It carries the wire spool on the side of a robot's turning waist and holds the mouth of the wire conduit. 400 a year.

Datum: lower rear screw on the waist's upright pad; distances in mm.

- Pad: M8 threads at 0 and 38 forward, 0 and 55 up.
- Spool hub: 117 behind and 216 above, axis square to the pad. It has a foot 44 across and is held by one M12 screw.
- Spool: 280 across and 103 wide, starting 9 outside the bracket. Spool and hub weigh 16 kg.
- Conduit coupling: M12 thread, about 208 behind, 419 above and 83 outside the bracket's outer face. Its axis points rearward and 27° upward, nearly in line with wire leaving the top of a full spool.
- The waist turns and stops sharply; indoors, with spatter.

Pad and hub can share one flat plate, but the coupling needs a face turned square to it. One laser-cut blank with one bend gives both.

The spool's weight acts 63 mm from the middle of the plate: 16 × 9.81 × 0.063 ≈ 9.9 N m. The plate's neck, just above the pad, is about 69 mm wide. At 5 mm thickness that makes 9,900 / (69 × 5² / 6) ≈ 34 MPa. S355 leaves a wide margin for sharp stops.

The plate leans back from the pad to the hub and on to the coupling, with large radii where its edges change direction. The bend line is tilted, so that the flange faces roughly along the wire. The flange is 97 mm long and has a 12.5 mm hole for the coupling. An inside bend radius of 10 mm, twice the thickness, is kind to S355. Edges are brushed and the bracket is painted black.

The model, in build123d:

```python
"""Spool bracket. x is forward, y up, and z runs from the plate's outer face toward the waist; the brief's datum, the lower rear screw, is at (0, 265)."""

import math
from collections import namedtuple
from build123d import *

CENTRE = (0, 0)
LEAD = 0.5
PITCH = {3: 0.5, 4: 0.7, 5: 0.8, 6: 1, 8: 1.25, 10: 1.5, 12: 1.75, 16: 2}
CLEAR = {3: 3.4, 4: 4.5, 5: 5.5, 6: 6.6, 8: 9, 10: 11, 12: 13.5, 16: 18.5, 20: 22}
WIDE_BEND = 2  # inside radius in S355, in thicknesses
DRILL_POINT = 140


def polar(radius, angle, about=CENTRE):
    return about[0] + radius * math.cos(math.radians(angle)), about[1] + radius * math.sin(math.radians(angle))


def grid(us, vs):
    return [(u, v) for u in us for v in vs]


SPOOL_BOLTS = grid((0, 38), (265, 320))
SPOOL_AT = (-117, 481)
SPOOL_T = 5
WAY = {"+X": (1, 0, 0), "-X": (-1, 0, 0), "+Y": (0, 1, 0), "-Y": (0, -1, 0), "+Z": (0, 0, 1), "-Z": (0, 0, -1)}
Mill = namedtuple("Mill", "name side top floor us vs cutter")  # a face or pocket, its corners left by the cutter
Bore = namedtuple("Bore", "name side top floor d at cored fit", defaults=([CENTRE], 0, False))  # fit: H7, with a lead-in
Drill = namedtuple("Drill", "name side top floor d at reamed", defaults=(False,))
Tap = namedtuple("Tap", "name side top floor d at pitch", defaults=(None,))
Sheet = namedtuple("Sheet", "t panel drilled radius", defaults=((), 1))  # radius: inside its bends, in thicknesses
Panel = namedtuple("Panel", "outline holes flanges", defaults=((), ()))
Flange = namedtuple("Flange", "a b angle panel")


def plane(axis, level):
    return {"X": Plane.YZ.offset(level), "Y": Plane.XZ.offset(-level), "Z": Plane.XY.offset(level)}[axis]


def spot(axis, level, at=CENTRE):
    return {"X": (level, *at), "Y": (at[0], level, at[1]), "Z": (*at, level)}[axis]


def facing(side, level, at=CENTRE, turn=0):
    """Puts a piece's origin on that spot, its z toward the side, its x at the angle turn from u."""
    return Plane(spot(side[1], level, at), spot(side[1], 0, polar(1, turn)), WAY[side]).location


def disc(d, at=CENTRE):
    """An outline is a list of arcs (u, v, radius), anticlockwise, joined by their tangents; a hollow arc has a negative radius."""
    return [(*at, d / 2)]


def discs(d, points):
    return [disc(d, at) for at in points]


def corners(*points):
    """The outline of a polygon whose corners (u, v, radius) are rounded."""
    if sum(a[0] * b[1] - a[1] * b[0] for a, b in zip(points, points[1:] + points[:1])) < 0:
        points = points[::-1]
    arcs = []
    for before, (u, v, r), after in zip(points[-1:] + points[:-1], points, points[1:] + points[:1]):
        come, go = math.atan2(v - before[1], u - before[0]), math.atan2(after[1] - v, after[0] - u)
        turn = (go - come + math.pi) % math.tau - math.pi
        r = math.copysign(r, turn)
        arcs.append((*polar(r / math.cos(turn / 2), math.degrees(come + turn / 2) + 90, (u, v)), r))
    return [arc for arc, following in zip(arcs, arcs[1:] + arcs[:1]) if math.dist(arc, following) > 0.001]


def oblong(us, vs, r=0):
    return corners((us[0], vs[0], r), (us[1], vs[0], r), (us[1], vs[1], r), (us[0], vs[1], r))


def sketch(outline):
    with BuildSketch() as drawn:
        if len(outline) == 1:
            with Locations(outline[0][:2]):
                Circle(outline[0][2])
        else:
            pairs = list(zip(outline, outline[1:] + outline[:1]))
            out = [math.degrees(math.atan2(b[1] - a[1], b[0] - a[0]) - math.acos((a[2] - b[2]) / math.dist(a[:2], b[:2]))) for a, b in pairs]
            with BuildLine():
                for k, (a, b) in enumerate(pairs):
                    if a[2]:
                        sweep = (out[k] - out[k - 1]) % 360 - 360 * (a[2] < 0)
                        ThreePointArc(*(polar(a[2], out[k - 1] + sweep * f, a) for f in (0, 0.5, 1)))
                    Line(polar(a[2], out[k], a), polar(b[2], out[k], b))
            make_face()
    face = drawn.face()
    return face if face.normal_at().Z > 0 else -face


def prism(axis, outline, start, end):
    with BuildPart() as part:
        extrude(plane(axis, start) * sketch(outline), end - start, dir=WAY["+" + axis])
    return part.part


def turned(*profile):
    """A solid about z from its half section (diameter, z)."""
    with BuildPart() as part:
        with BuildSketch(Plane.XZ):
            with BuildLine():
                Polyline(*[(d / 2, z) for d, z in profile], close=True)
            make_face()
        revolve(axis=Axis.Z)
    return part.part


def tap_drill(cut):
    """Pitch, core diameter and drilled depth of a tapped hole."""
    pitch = cut.pitch or PITCH[cut.d]
    return pitch, round(cut.d - pitch + 0.001, 1), abs(cut.top - cut.floor) + 2 * pitch


def drill_tip(d):
    return d / 2 / math.tan(math.radians(DRILL_POINT / 2))


def removed(cut):
    """The metal that one machined feature takes away."""
    depth = abs(cut.top - cut.floor)
    if isinstance(cut, Mill):
        return [prism(cut.side[1], oblong(cut.us, cut.vs, cut.cutter / 2), cut.top, cut.floor)]
    mouth, bottom = [(cut.d, 0)], [(0, -depth)]
    if isinstance(cut, Bore) and cut.fit:
        mouth = [(cut.d + 2 * LEAD, 0), (cut.d, -LEAD)]
    if isinstance(cut, Drill):
        bottom = [(cut.d - 0.2, -depth), (cut.d - 0.2, -depth - 1), (0, -depth - 1 - drill_tip(cut.d - 0.2))] if cut.reamed else [(0, -depth - drill_tip(cut.d))]
    if isinstance(cut, Tap):
        _, core, drilled = tap_drill(cut)
        bottom = [(core, -depth), (core, -drilled), (0, -drilled - drill_tip(core))]
    tool = turned((0, 0), *mouth, (cut.d, -depth), *bottom)
    return [facing(cut.side, cut.top, at) * tool for at in cut.at]


def machined(blank, cuts):
    with BuildPart() as part:
        add(blank)
        for kinds in (Mill, Bore, (Drill, Tap)):
            if metal := [solid for cut in cuts if isinstance(cut, kinds) for solid in removed(cut)]:
                add(metal, mode=Mode.SUBTRACT)
    return part.part


def flange_edge(flange):
    return Location((*flange.a, 0), math.degrees(math.atan2(flange.b[1] - flange.a[1], flange.b[0] - flange.a[0])))


def panel_face(panel):
    with BuildSketch() as flat:
        add(sketch(panel.outline))
        for hole in panel.holes:
            add(sketch(hole), mode=Mode.SUBTRACT)
    return flat.sketch


def folded(t, r, panel):
    """A panel with its flanges, bent at the inside radius r."""
    with BuildPart() as part:
        extrude(panel_face(panel), t, dir=WAY["+Z"])
        for flange in panel.flanges:
            edge, pivot = flange_edge(flange), t + r if flange.angle > 0 else -r
            section = edge * (Plane.XZ * sketch(oblong((0, math.dist(flange.a, flange.b)), (0, t))))
            revolve(section, Axis((0, 0, pivot), (math.copysign(1, flange.angle), 0, 0)).located(edge), abs(flange.angle))
            add(edge * Pos(0, 0, pivot) * Rot(flange.angle, 0, 0) * Pos(0, 0, -pivot) * folded(t, r, flange.panel))
    return part.part


GUIDE_EDGE, GUIDE_HOLE = ((-204, 660), (-186, 696)), (20, 73)
SPOOL_BRACKET = Sheet(SPOOL_T, Panel(
    corners((64, 250, 6), (-20, 247, 8), (-60, 350, 40), (-170, 440, 40), (-198, 620, 30), (*GUIDE_EDGE[0], 0), (*GUIDE_EDGE[1], 0), (-94, 623, 40), (-36, 415, 50), (62, 355, 14)),
    [*discs(CLEAR[8], SPOOL_BOLTS), disc(CLEAR[12], SPOOL_AT)],
    [Flange(*GUIDE_EDGE, -90, Panel(corners((0, 0, 0), (math.dist(*GUIDE_EDGE), 0, 0), (math.dist(*GUIDE_EDGE), 97, 10), (0, 97, 10)), [disc(12.5, GUIDE_HOLE)]))]),
    radius=WIDE_BEND)
sheet = SPOOL_BRACKET

result = machined(folded(sheet.t, sheet.radius * sheet.t, sheet.panel), sheet.drilled)
```
